- Grips the fixed leg of a 4 mm air hose under a deck. Above it the hose makes an arch that rolls down and up 25 mm with a lift, millions of times.
- Datum: hose axis, deck's underside. The hose comes down through a 6 mm wide slot in the deck.
- M3 threads in the deck, 7.5 mm deep, lie 10 and 18 mm to one side of the hose.
- Across that line, a moving carriage passes 4.5 mm from the hose axis on one side, and the arm's edge stands 4 mm away on the other.
- The hose must neither slip nor be throttled or chafed.
- Two a robot, 400 a year.

Only 8.5 mm are free across the hose, so the holder is a narrow bar: 6.6 mm wide, 26 mm long and 6 mm high. Both screws stand in line behind the hose, where there is length to spare.

The finished hole is 3.8 mm for the 4 mm hose. That 0.2 mm of squeeze holds it all round without a clamp that could pinch it shut. Both ends flare to 5.4 mm over 1.5 mm, so that the hose bends over a slope and not an edge. The flare leaves 0.6 mm of wall at the mouths, the thinnest place.

Printed PA12 suits it: tough, kind to the hose, and no mould for 400 small pieces a year. But printing holds a small hole only to about ±0.3 mm, more than the whole squeeze: printed at 3.8 mm, the hole could come out at 4.1 mm and let the hose slip. So it is printed at 3.4 mm, at most 3.7 mm as it comes out, and then reamed to 3.8 mm. The model below has the hole as printed, with a 0.2 mm step behind each flare that the reamer takes away. How well the grip lasts under the rolling arch has to be tested.

The model, in CadQuery:

```python
"""Hose holder. Under the deck it grips the fixed leg of a spindle's hose, in a hole that is flared at both ends; z = 0 is the deck's underside"""

import cadquery as cq

CLEAR = {2.5: 2.9, 3: 3.4, 4: 4.5, 5: 5.5, 6: 6.6, 10: 11}  # ISO 273 medium


class HOSE:
    d = 4


class HOLDER:
    wide = 6.6
    y = (-22, 4)
    high = 6
    screw_y = (-10, -18)
    grip = 0.2
    flare = (5.4, 1.5)
    ream = 0.4  # what the printed hole's diameter leaves for the reamer


HOLDER_SCREWS = [(0, y) for y in HOLDER.screw_y]

h, bore = HOLDER, HOSE.d - HOLDER.grip
mouth, deep = h.flare
printed = bore - h.ream  # after printing, the hole is reamed to its bore

hose_hole = (
    cq.Workplane("XZ")
    .polyline([
        (0, 0),
        (mouth / 2, 0),
        (bore / 2, -deep),
        (printed / 2, -deep),
        (printed / 2, deep - h.high),
        (bore / 2, deep - h.high),
        (mouth / 2, -h.high),
        (0, -h.high),
    ])
    .close()
    .revolve(360, (0, 0), (0, 1))
)

holder = (
    cq.Workplane("XY")
    .box(h.wide, h.y[1] - h.y[0], h.high, centered=(True, False, False))
    .translate((0, h.y[0], -h.high))
    .edges("|Z")
    .fillet(2)
    .cut(hose_hole)
    .faces(">Z")
    .workplane(origin=(0, 0, 0))
    .pushPoints(HOLDER_SCREWS)
    .hole(CLEAR[3])
)

result = holder
```
